This part joins a small walking robot's chest to its legs. Datum: x = 0 mid-width, y = 0 mid-depth (+y back), z = 0 at the hip shafts; mm.

- Two hip servos: shafts along y at x = ±37; cases 20 wide, up to z = 29.5, 39.7 over the end faces. Each face has M2 threads 7 either side of the shaft, 20 and 27 above it. Turning discs, 19.5 across, start at y = ±21.5.
- Chest, standing on z = 35.46: M2.5 threads at (±43.5, ±12), (±22.5, 13.5), (±11, -3); tongues 1.5 x 6 at (±11.05, 6.5).
- Front cover: needs M2.5 threads at (±22.5, -13.5). Tongues 1.5 thick: two 11 wide there, tops at z = 33.96; one 16 wide at z = -8.75.
- Rear: switch opening 19.2 x 12.9 at z = 11.5; leads pass at mid-width above it, and below z = 0. Two more run down the outside at x = ±21.5, each held there by a 2.5 mm cable tie at z = 22.
- Each servo stalls at 2.45 N m.
- 500 a year.

Each servo has threads in both end faces, so a channel that grips both ends suits it. I fold it from 1.5 mm 5052 aluminium, laser-cut, 40 mm inside; the screws take up the 0.3 mm of play. At stall each of a servo's eight screws carries 2.45 / (8 × 0.0078) = 39 N, a light load on the sheet.

The discs start in the plane of the walls' outer faces, so the walls have 21 mm openings round them, 0.75 mm clear. Outboard of the shafts the walls stop at z = 6.

The front wall runs down to z = -15 in the middle, to hold the slot for the cover's lower tongue. Its fold is interrupted for 12 mm at each upper tongue. The rear wall ends at z = 1, which leaves the hips' leads their way below, and its fold is open for 12 mm in the middle for those from the chest.

The cover's two threads are clinched nuts, since nobody can hold a loose nut inside the closed chest.

The model, in FreeCAD:

```python
"""Pelvis frame."""

import math
import FreeCAD as App
import Part
from FreeCAD import Vector

HIP_Z = 228.54
T = 1.5
THICK = 2
BEND = 2 * T
M2_CLEAR = 2.2
M25_CLEAR = 2.9  # medium fit, for screws that lie across bends
CLINCH_HOLE = 4.2
OPTION_HOLE = 3.2  # free holes for add-ons
SLOT_PLAY = 0.15  # of a tongue along its slot, and twice that across it
SEAT = 20  # the land on the horn's side, and the inside of each bracket that holds a servo, from the middle
SEAT_PLAY = 0.3  # a servo is this much shorter over its lands than its bracket is wide; the screws draw the far cheek in
BOTTOM_SEAT = SEAT - SEAT_PLAY
MOUNT_NEAR, MOUNT_FAR, MOUNT_Y = 20, 27, 7
MOUNTS = [(x, y) for x in (MOUNT_NEAR, MOUNT_FAR) for y in (-MOUNT_Y, MOUNT_Y)]
DISC_D = 19.5
DISC_ROOM = DISC_D + 1.5
WAIST_Z = 264
CHEST_X = 53
FOOT_SCREW = (43.5, 12)  # side plates to pelvis
WAIST_SCREW = (22.5, 13.5)
STAY_X, STAY_TONGUE, STAY_FOOT_Y = CHEST_X - T - SEAT - BOTTOM_SEAT - T / 2, 6, 6.5  # the plates on the shoulder servos' inner lands
HIP_X = 37
PELVIS_TOP = WAIST_Z - HIP_Z
PELVIS_X, PELVIS_HEM, PELVIS_TIP = 49, 6, -15
PELVIS_HOLES = [(-17.75, 11.5), (17.75, 11.5)]
APRON_TIP = (18, -9.5)
APRON_TONGUE = 8
TONGUE_W = 11
SWITCH_Z = 11.5
SWITCH_CUTOUT = (19.2, 12.9)  # standard for a 21 x 15 rocker
TRAY_SCREWS = [(-11, -3), (11, -3)]
LEAD_D = 1.8
TIE_SLOT = (T, 3)
TIE_LOOP = (3 * LEAD_D + 0.2, THICK + LEAD_D)  # round a strip of sheet and the lead on it
TIE_SPAN = TIE_LOOP[0] + T  # between the middles of two slots
PELVIS_TIE = (21.5, 22)


def pair(x, y):
    return [(-x, y), (x, y)]


def four(x, y):
    return pair(x, -y) + pair(x, y)


def both_sides(half):
    """A whole outline from its right half."""
    return half + [(-x, z) for x, z in reversed(half)]


def top_holes(points, d):
    return [Part.makeCylinder(d / 2, T + 2, Vector(px, py, PELVIS_TOP - T - 1)) for px, py in points]


def wall_holes(points, d):
    """Drills along y, through both walls."""
    return [Part.makeCylinder(d / 2, 2 * y + 2, Vector(px, -y - 1, pz), Vector(0, 1, 0)) for px, pz in points]


def stay_slots(y):
    w, h = T + 2 * SLOT_PLAY, STAY_TONGUE + SLOT_PLAY
    return [Part.makeBox(w, h, T + 2, Vector(px - w / 2, py - h / 2, PELVIS_TOP - T - 1)) for px, py in pair(STAY_X, y)]


def wall_slots(points, w, h, near):
    """Boxes through the wall that starts at y = near, centred on the points."""
    return [Part.makeBox(w, T, h, Vector(px - w / 2, near, pz - h / 2)) for px, pz in points]


def bend(start, end, side):
    """The bend from x = start to x = end, between the top and the wall on that side (-1 or 1) of y."""
    edge = side * (y - BEND)
    section = Part.Face(Part.makePolygon([
        Vector(start, edge, PELVIS_TOP), Vector(end, edge, PELVIS_TOP),
        Vector(end, edge, PELVIS_TOP - T), Vector(start, edge, PELVIS_TOP - T),
        Vector(start, edge, PELVIS_TOP)]))
    return section.revolve(Vector(0, edge, root), Vector(-side, 0, 0), 90)


def wall(near):
    """The outline of front and back, with room for the hips' discs, from y = near."""
    radius = DISC_ROOM / 2
    inner = HIP_X - radius
    outer = HIP_X + math.sqrt(radius ** 2 - PELVIS_HEM ** 2)
    low = [(4.5, PELVIS_TIP + 2.5), (7, PELVIS_TIP), (21, PELVIS_TIP), (24.5, -2), (inner, -2), (inner, 0)]
    low = [(-x, z) for x, z in reversed(low)] + low
    high = both_sides([(outer, PELVIS_HEM), (PELVIS_X, PELVIS_HEM), (PELVIS_X, root)])

    def line(points):
        return Part.makePolygon([Vector(x, near, z) for x, z in points]).Edges

    def arc(*points):
        return Part.Arc(*[Vector(x, near, z) for x, z in points]).toShape()

    right = arc((inner, 0), (HIP_X, radius), (outer, PELVIS_HEM))
    left = arc((-outer, PELVIS_HEM), (-HIP_X, radius), (-inner, 0))
    sheet = Part.Face(Part.Wire(line(low) + [right] + line(high) + [left])).extrude(Vector(0, T, 0))
    corners = [(21, PELVIS_TIP), (PELVIS_X, PELVIS_HEM)]
    edges = [e for e in sheet.Edges
             if any(abs(abs(e.CenterOfMass.x) - x) < 0.01 and abs(e.CenterOfMass.z - z) < 0.01 for x, z in corners)]
    return sheet.makeFillet(1, edges)


y, root = SEAT + T, PELVIS_TOP - BEND
tongue_in, tongue_out, lead_way = WAIST_SCREW[0] - TONGUE_W / 2 - 0.5, WAIST_SCREW[0] + TONGUE_W / 2 + 0.5, 6

top = Part.makeBox(2 * PELVIS_X, 2 * (y - BEND), T, Vector(-PELVIS_X, -(y - BEND), PELVIS_TOP - T))
top = top.cut(top_holes(four(*FOOT_SCREW) + pair(*WAIST_SCREW) + TRAY_SCREWS, M25_CLEAR)
              + top_holes(pair(WAIST_SCREW[0], -WAIST_SCREW[1]), CLINCH_HOLE)
              + stay_slots(STAY_FOOT_Y))

bends = [
    bend(-tongue_in, tongue_in, -1),
    bend(tongue_out, PELVIS_X, -1),
    bend(-PELVIS_X, -tongue_out, -1),
    bend(lead_way, PELVIS_X, 1),
    bend(-PELVIS_X, -lead_way, 1),
]

drills = wall_holes([p for x, dx in MOUNTS for p in pair(HIP_X + dx, x)], M2_CLEAR) + wall_holes(PELVIS_HOLES, OPTION_HOLE)

# slots for the cover's tongues
front = wall(-y).cut(
    drills
    + wall_slots([(0, APRON_TIP[1] + T / 2)], 2 * APRON_TONGUE + 0.6, T + 1, -y)
    + wall_slots(pair(WAIST_SCREW[0], root), tongue_out - tongue_in, 1, -y))

# the switch's cut-out and the way for its cores, slots for two ties, and room for the hips' leads below
way = wall_slots([(0, root)], 2 * lead_way, 16, SEAT)[0]
way = way.makeFillet(3, [e for e in way.Edges if abs(e.Length - T) < 0.01])
ties = [(x + dx, z) for x, z in pair(*PELVIS_TIE) for dx in (-TIE_SPAN / 2, TIE_SPAN / 2)]
back = wall(SEAT).cut(
    drills
    + wall_slots([(0, SWITCH_Z)], *SWITCH_CUTOUT, SEAT)
    + [way]
    + wall_slots(ties, *TIE_SLOT, SEAT)
    + [Part.makeBox(2 * HIP_X, T, 1 - PELVIS_TIP, Vector(-HIP_X, SEAT, PELVIS_TIP))])

result = top.multiFuse(bends + [front, back]).removeSplitter()
Part.show(result)
```
